This part is a complete disposable 96-well sample plate with U-shaped well floors; we need 1,000,000 a year.

Datum: footprint centre, Z up from the foot. Nests take 127.76 x 85.48 mm, with a flange 2.41 ±0.38 high and a ledge of 1.27 or more. Raised interruptions stay below Z 6.85 and 47.8 from each end. Lids need a body of 122.5–124.5 x 80.5–82.3.

Wells: 12 x 8 at 9 mm pitch, A1 at X -49.5, Y +31.5. Mats push 3 mm plugs into 7.0 mm mouths above 0.25 mL, which freezes. Rims are the highest faces, at Z 13.6 to 15.1. A sealer presses them with 440 N, on a carrier we can shape.

Plates stack on each other, clearing 0.2 mm foil. Spills must not reach neighbouring wells. They spin at 4,000 g in flat buckets, see -80 to 121 °C, and meet DMSO, alcohols and bleach. Mark the column 1 end. Limit: 40 g.

Heat and DMSO together point to medical polypropylene, and the quantity to one injection moulding with a straight pull.

The bores are 11.95 mm deep and hold 0.402 mL. Under a 3 mm plug 0.288 mL remains, enough for 0.25 mL as ice. That puts the rims at Z 14.75.

The wells stand as chimneys through a 1 mm web at Z 6, where they are widest, so both mould halves draw off. Ties 0.8 mm thick stiffen them and stop below the rims, leaving pockets that catch spills.

Fourteen ribs carry load from the tray to the skirt and hollow flange. Their legs, at Z 1.3, stand on the bead of the plate below at Z 14.55, which keeps the domes 0.3 mm above its rims. Eight lugs centre the stack.

Two 6 mm chamfers mark column 1. The sprue enters under the middle, where its scar touches nothing. The sealer's carrier must support the domes, or the middle sags.

CAD program (CadQuery, mm):

```python
"""Plate."""

import cadquery as cq
from math import radians, sqrt, tan

WALL = 1.0
DRAFT, FINE_DRAFT = 1.0, 0.5  # walls; chimneys, ties and ribs
EDGE_R, ROOT_R = 0.4, 0.25  # outside edges; roots of ribs
LENGTH, WIDTH, CORNER_R = 127.76, 85.48, 3.2
FLANGE_H = 2.5
STEP_L, STEP_H = 22, 6.7
BODY_L, BODY_W, BODY_R, DECK_Z = 123.7, 81.5, 2.2, 14.35
KEY = 6.0
BEAD, BEAD_Z = 0.6, 14.55  # flat of the low bead round the border, on which the next plate stands
PANEL_L, PANEL_W, PANEL_X = 30, 4, 58.2  # label field
PAD_D, PAD_X, PAD_Y = 2.0, 57.2, 38.3  # ejector pads, one over each rib, inside the bead
RECESS = 0.1  # depth of field and pads
TRAY_L, TRAY_W, TRAY_R = 110.4, 73.6, 1.5
WEB_Z = 6.0  # underside of its floor
GATE_D, GATE_H = 3.0, 0.5  # gate pad under the middle of the floor
DIMPLE_D, DIMPLE_H = 2.5, 0.75  # where the sprue is cut out of the pad
COLUMNS, ROWS, PITCH = 12, 8, 9.0
RIM_Z = 14.75
MOUTH_D, WELL_D = 7.0, 8.4
RIM_D = WELL_D - 2 * (RIM_Z - WEB_Z) * tan(radians(FINE_DRAFT))  # flat from edge to edge, as a land for the foil
DEPTH, FLOOR_R = 11.95, 3.4  # U floor, 0.40 mL to the brim
TIE, TIE_Z, OUTER_TIE_Z = 0.8, 12.5, 13.5  # waist; tops from well to well, and from well to tray wall
FLANK = 0.7  # radius of a tie's concave flanks and top, as a share of its gap
RIB, RIB_PITCH = 1.2, 2 * PITCH
ARCH = 4.0
LEG, LEG_Z = 1.2, 1.3  # stacked, the domes stay 0.3 above the rims below
LUG, LUG_R, LUG_INSET = 0.9, 2.0, 12.5
LEAD_W, LEAD_H = 0.6, 1.1  # lead-in at a lug's foot
SIDES, ENDS = [[cq.Location((0, 0, 0), (0, 0, 1), angle) for angle in pair] for pair in ((90, -90), (0, 180))]
SIDE_RIBS = [side * cq.Location((0, k * RIB_PITCH, 0)) for side in SIDES for k in (-2, -1, 1, 2)]
END_RIBS = [end * cq.Location((0, k * RIB_PITCH, 0)) for end in ENDS for k in (-1, 1)]


def lean(height, angle=DRAFT):
    """How far a drafted face moves over that height."""
    return height * tan(radians(angle))


def grid(columns, rows):
    """Places in a centred grid of that many columns and rows."""
    return [cq.Location(((i - (columns - 1) / 2) * PITCH, (j - (rows - 1) / 2) * PITCH, 0))
            for i in range(columns) for j in range(rows)]


def copies(part, places):
    """The part at each of those places."""
    return cq.Workplane().newObject([part.val().moved(place) for place in places])


def shell_form(inset):
    """Flange, raised sections and body as one solid: the outside, or with an inset the hollow under it."""
    flange = cq.Sketch().rect(LENGTH - 2 * inset, WIDTH - 2 * inset).vertices().fillet(CORNER_R - inset)
    step = cq.Sketch().rect(STEP_L - 2 * inset, WIDTH - 2 * inset)
    body = (
        cq.Sketch()
        .rect(BODY_L - 2 * inset, BODY_W - 2 * inset)
        .vertices("<X")
        .chamfer(KEY - (2 - sqrt(2)) * inset)
        .reset()
        .vertices()
        .fillet(BODY_R - inset)
    )
    form = cq.Workplane()
    for outline, height in ((flange, FLANGE_H), (step, STEP_H), (body, DECK_Z if inset else BEAD_Z)):
        section = cq.Workplane().placeSketch(outline).extrude(height - inset, taper=DRAFT)
        form = form.union(section.faces(">Z").edges().fillet(EDGE_R))
    return form


def tray_form(outset):
    """The room in the tray, or with an outset the tray's outside."""
    outline = cq.Sketch().rect(TRAY_L + 2 * outset, TRAY_W + 2 * outset).vertices().fillet(TRAY_R + outset)
    form = (
        cq.Workplane(origin=(0, 0, DECK_Z))
        .placeSketch(outline)
        .extrude(WEB_Z + WALL - outset - DECK_Z, taper=DRAFT)
    )
    foot = form.faces("<Z").edges()
    return foot.chamfer(EDGE_R) if outset else foot.fillet(EDGE_R)


def u_form(top_r, dome_r, tip_z):
    """A cone from the rim down to a half sphere: the outside of a well, or its bore."""
    return (
        cq.Workplane("XZ")
        .moveTo(0, tip_z)
        .lineTo(0, RIM_Z)
        .lineTo(top_r, RIM_Z)
        .lineTo(dome_r, tip_z + dome_r)
        .threePointArc((dome_r * sqrt(0.5), tip_z + dome_r * (1 - sqrt(0.5))), (0, tip_z))
        .close()
        .revolve(360, (0, 0, 0), (0, 1, 0))
    )


def tie(gap, top):
    """A thin wall on the web that bridges a gap along x; its concave flanks and top run out into what it joins."""
    r, foot = FLANK * gap, WEB_Z + WALL / 2
    height = top + gap / 2 - foot
    waist = TIE + 2 * lean(height, FINE_DRAFT)
    wall = cq.Workplane(origin=(0, 0, foot)).box(
        2 * r + WALL / 4, waist + gap, height, centered=(True, True, False)
    )
    for side in (-1, 1):
        centre = cq.Vector(0, side * (waist / 2 + r), foot)
        wall = wall.cut(cq.Solid.makeCone(r, r + lean(height, FINE_DRAFT), height, centre))
    return wall.cut(cq.Workplane("XZ", origin=(0, PITCH / 2, top + r)).circle(r).extrude(PITCH))


def rib(tray, body, flange, flange_h=FLANGE_H):
    """A rib from web and tray wall to the skirt; it arches into a leg, whose foot reaches the flange's wall."""
    tail, inner, outer, toe = tray / 2 - 3 * WALL, (tray + WALL) / 2, (body - WALL) / 2, (flange - WALL) / 2
    web, root, roof = WEB_Z + WALL / 2, DECK_Z - WALL / 2, flange_h - WALL / 2
    heel = body / 2 - WALL - LEG
    knee = (heel - lean(WEB_Z - LEG_Z), WEB_Z)
    blade = (
        cq.Workplane("XZ", origin=(0, RIB, 0))
        .polyline([(outer, root), (inner, root), (inner, web), (tail, web), (tail, WEB_Z), knee,
                   (heel, LEG_Z), (toe, LEG_Z), (toe, roof), (outer, roof)])
        .close()
        .extrude(2 * RIB)
        .edges(cq.selectors.NearestToPointSelector((knee[0], 0, knee[1])))
        .fillet(ARCH)
    )
    # The rib is RIB thick at the leg's foot and thickens upward
    low = RIB / 2 - lean(LEG_Z, FINE_DRAFT)
    high = RIB / 2 + lean(DECK_Z - LEG_Z, FINE_DRAFT)
    wedge = (
        cq.Workplane("YZ")
        .polyline([(-low, 0), (low, 0), (high, DECK_Z), (-high, DECK_Z)])
        .close()
        .extrude(flange / 2)
    )
    return blade.intersect(wedge)


def is_root(edge, places, tray, body):
    """Whether a rib at one of those places meets tray wall, deck or skirt in this edge."""
    for place in places:
        x, y, z = (place.inverse * cq.Location(edge.Center())).toTuple()[0]
        if ((tray + WALL) / 2 < x < (body - WALL) / 2 and abs(y) < RIB
                and WEB_Z + WALL < z < DECK_Z - WALL / 2):
            return True
    return False


def lug():
    """A bump inside the flange, whose outside is at x = 0; its foot is chamfered as a lead-in."""
    top = FLANGE_H - WALL / 2
    bump = (
        cq.Workplane("XZ", origin=(LUG_R - LUG - WALL, 0, 0))
        .polyline([(0, 0), (LUG_R - LEAD_W, 0), (LUG_R, LEAD_H), (LUG_R + lean(top - LEAD_H), top), (0, top)])
        .close()
        .revolve(360, (0, 0, 0), (0, 1, 0))
    )
    return bump.cut(
        cq.Workplane(origin=(-WALL / 2, 0, 0)).box(2 * LUG_R, 3 * LUG_R, FLANGE_H, centered=(False, True, False))
    )


# Hollow frame, its border inside the bead, and the tray sunk into it
plate = shell_form(0).cut(shell_form(WALL))
plate = plate.faces(">Z").edges().toPending().offset2D(-BEAD).cutBlind(DECK_Z - BEAD_Z)
plate = plate.union(tray_form(WALL)).cut(tray_form(0))
plate = plate.edges(
    cq.selectors.BoxSelector(
        (-TRAY_L / 2 - WALL, -TRAY_W / 2 - WALL, DECK_Z - 0.1),
        (TRAY_L / 2 + WALL, TRAY_W / 2 + WALL, DECK_Z + 0.1),
        boundingbox=True,
    )
).fillet(EDGE_R)

# Ribs and stacking lugs
for places, tray, body, flange, flange_h in ((SIDE_RIBS, TRAY_W, BODY_W, WIDTH, FLANGE_H),
                                             (SIDES, TRAY_W, BODY_W, WIDTH, STEP_H),
                                             (END_RIBS, TRAY_L, BODY_L, LENGTH, FLANGE_H)):
    plate = plate.union(copies(rib(tray, body, flange, flange_h), places))
    plate = plate.edges().filter(lambda e: is_root(e, places, tray, body)).fillet(ROOT_R)
for edges, across, along in ((SIDES, WIDTH, LENGTH), (ENDS, LENGTH, WIDTH)):
    places = [edge * cq.Location((across / 2, k * (along / 2 - LUG_INSET), 0)) for edge in edges for k in (-1, 1)]
    plate = plate.union(copies(lug(), places))

# Label field and ejector pads in the border; row letters and column numbers are left off
field = cq.Workplane(origin=(PANEL_X, 0, DECK_Z)).rect(PANEL_W, PANEL_L).extrude(-RECESS)
pad = cq.Workplane(origin=(0, 0, DECK_Z)).circle(PAD_D / 2).extrude(-RECESS)
places = [p * cq.Location((PAD_Y, 0, 0)) for p in (*SIDE_RIBS, *SIDES)]
places += [p * cq.Location((PAD_X, 0, 0)) for p in END_RIBS]
plate = plate.cut(field).cut(copies(pad, places))

# Gate pad and its dimple
gate = cq.Vector(0, 0, WEB_Z - GATE_H)
plate = plate.union(cq.Solid.makeCone(GATE_D / 2, GATE_D / 2 + GATE_H / 2, GATE_H, gate))
plate = plate.cut(cq.Solid.makeCone(DIMPLE_D / 2, 0, DIMPLE_H, gate))

# Wells; their roots in the web bear little and are left square
wells = grid(COLUMNS, ROWS)
plate = plate.union(copies(u_form(RIM_D / 2, WELL_D / 2, WEB_Z - WELL_D / 2), wells))
plate = plate.cut(copies(u_form(MOUTH_D / 2, FLOOR_R, RIM_Z - DEPTH), wells))

# Ties along each row and column, higher where they meet the tray wall
for edges, lines, wells, tray in ((ENDS, ROWS, COLUMNS, TRAY_L), (SIDES, COLUMNS, ROWS, TRAY_W)):
    places = [edges[0] * p for p in grid(wells - 1, lines)]
    plate = plate.union(copies(tie(PITCH - RIM_D, TIE_Z), places))
    gap = (tray - (wells - 1) * PITCH - RIM_D) / 2
    places = [edge * cq.Location(((tray - gap) / 2, 0, 0)) * p for edge in edges for p in grid(1, lines)]
    plate = plate.union(copies(tie(gap, OUTER_TIE_Z), places))

result = plate
```
